This is the lower deck of a small soccer robot; 20 are needed a year. Positions are (x, y) in mm from the point midway between the wheels, with y to the rear. It carries two drive blocks on M2.5 screws at (25.5, -26), (21, 0), (-21, 0) and (-25.5, 26), and two posts on M2.5 screws at (±10.2, -34.5). M2 screws hold glides at (±4.5, -35) and (±4.5, 56), sensors at (±20, -34.5) and (±20, -43.5), and a battery shoe at (±25, 41). A battery hood takes 2.9 mm tapping screws at (-41, 42.5) and (-41, 56.5). The front glide, 22 mm across, lies flat on the underside and partly covers the posts' screws. The 52 mm wheels turn outside x = ±40. A 24 mm wide kicker falls back against the front edge at y = -45.4 with 10 N; its wings reach (±44, -59). Stay within 95 x 135 mm.

Everything here is a flat outline with holes, so I laser-cut it from 1.9 mm aluminium 5052-H32.

The posts' screws lie partly under the front glide, so their heads must be flush. Their countersinks, 5.6 mm wide, go 1.3 mm deep and leave 0.6 mm of straight hole. They are cut from below after the laser.

The front is a hollow between two horns. Its floor is a straight edge at y = -45.4, 27 mm between corners, so the whole 24 mm kicker lands on it. The horns have 4 mm radii and end at y = -56.6, just behind the kicker's wings.

The wheel notches reach in to x = ±38.5, 1.5 mm clear of the wheels, and run from y = -28 to 28, which is 2 mm more than the wheel's radius each way. The plate is 92 mm wide and 126.6 mm long. M2 screws get 2.4 mm holes and the drive blocks' M2.5 screws 2.9 mm, which takes up small errors between the parts.

CAD program (build123d, mm):

```python
"""Bottom plate."""

from build123d import *

PLATE = 1.9
M2_CLEAR, M2_5_CLEAR, M3_CLEAR = 2.4, 2.9, 3.4
M2_5_SINK = 5.6
M2_5_SINK_HOLE = 3
HALF_WIDTH, REAR_Y, REAR_R = 46, 70, 5
BAY_X, BAY_Y = 13.5, -45.4  # hollow for the ball; the bottom plate's straight edge there is the kicker's back stop
HORN_Y, HORN_R = -58.5, 4
NOTCH_X, NOTCH_Y, NOTCH_R = 38.5, 28, 1
POST_X = 10.2
POST_Y = -34.5
GLIDE_Y = (-35, 56)
GLIDE_SCREW_X = 4.5
BLOCK_SCREWS = [(25.5, -26), (21, 0)]
SENSOR_X, SENSOR_Y, FRONT_SENSOR_Y = 23, -39, -38
SENSOR_SCREW_BACK = GLIDE_Y[0] - FRONT_SENSOR_Y
PACK_X, PACK_Y = -37.5, 49.5  # its contact end, and its middle
HOOD_END = 7
HOOD_SCREW_Y = 7
SHOE_SCREW = (25, 41)
BLOCK_HOLES = [(s * x, s * y) for s in (1, -1) for x, y in BLOCK_SCREWS]
POST_HOLES = [(s * POST_X, POST_Y) for s in (1, -1)]
GLIDE_HOLES = [(s * GLIDE_SCREW_X, y) for y in GLIDE_Y for s in (1, -1)]
SENSOR_HOLES = [(s * (SENSOR_X - SENSOR_SCREW_BACK), SENSOR_Y + t * GLIDE_SCREW_X) for s in (1, -1) for t in (1, -1)]
HOOD_HOLES = [(PACK_X - HOOD_END / 2, PACK_Y + s * HOOD_SCREW_Y) for s in (1, -1)]
SHOE_HOLES = [(s * SHOE_SCREW[0], SHOE_SCREW[1]) for s in (1, -1)]


def rounded_outline(corners):
    """A face through corners (x, y, radius)."""
    with BuildSketch() as outline:
        Polygon(*[c[:2] for c in corners], align=None)
        for x, y, r in corners:
            if r:
                fillet(outline.vertices().sort_by_distance((x, y, 0))[0], r)
    return outline.sketch


def plate_corners(bay, seat, right_notch=()):
    front = [*bay, (HALF_WIDTH, HORN_Y, HORN_R), *[(x, y, NOTCH_R) for x, y in ((HALF_WIDTH, -NOTCH_Y), *seat)]]
    rear = [(NOTCH_X, NOTCH_Y, NOTCH_R), (HALF_WIDTH, NOTCH_Y, NOTCH_R), (HALF_WIDTH, REAR_Y, REAR_R)]
    return front + rear + [(-x, y, r) for x, y, r in (*front, *right_notch, *rear)[::-1]]


def bottom_plate_outline():
    return rounded_outline(plate_corners([(BAY_X, BAY_Y, NOTCH_R)], [(NOTCH_X, -NOTCH_Y)]))


with BuildPart() as plate:
    extrude(bottom_plate_outline(), PLATE, dir=(0, 0, 1))
    for holes, d in ((BLOCK_HOLES, M2_5_CLEAR), (GLIDE_HOLES + SENSOR_HOLES + SHOE_HOLES, M2_CLEAR), (HOOD_HOLES, M3_CLEAR)):
        with Locations(*holes):
            Hole(d / 2)
    with Locations(*[Location((x, y, 0), (180, 0, 0)) for x, y in POST_HOLES]):
        CounterSinkHole(M2_5_SINK_HOLE / 2, M2_5_SINK / 2, counter_sink_angle=90)

result = plate.part
```
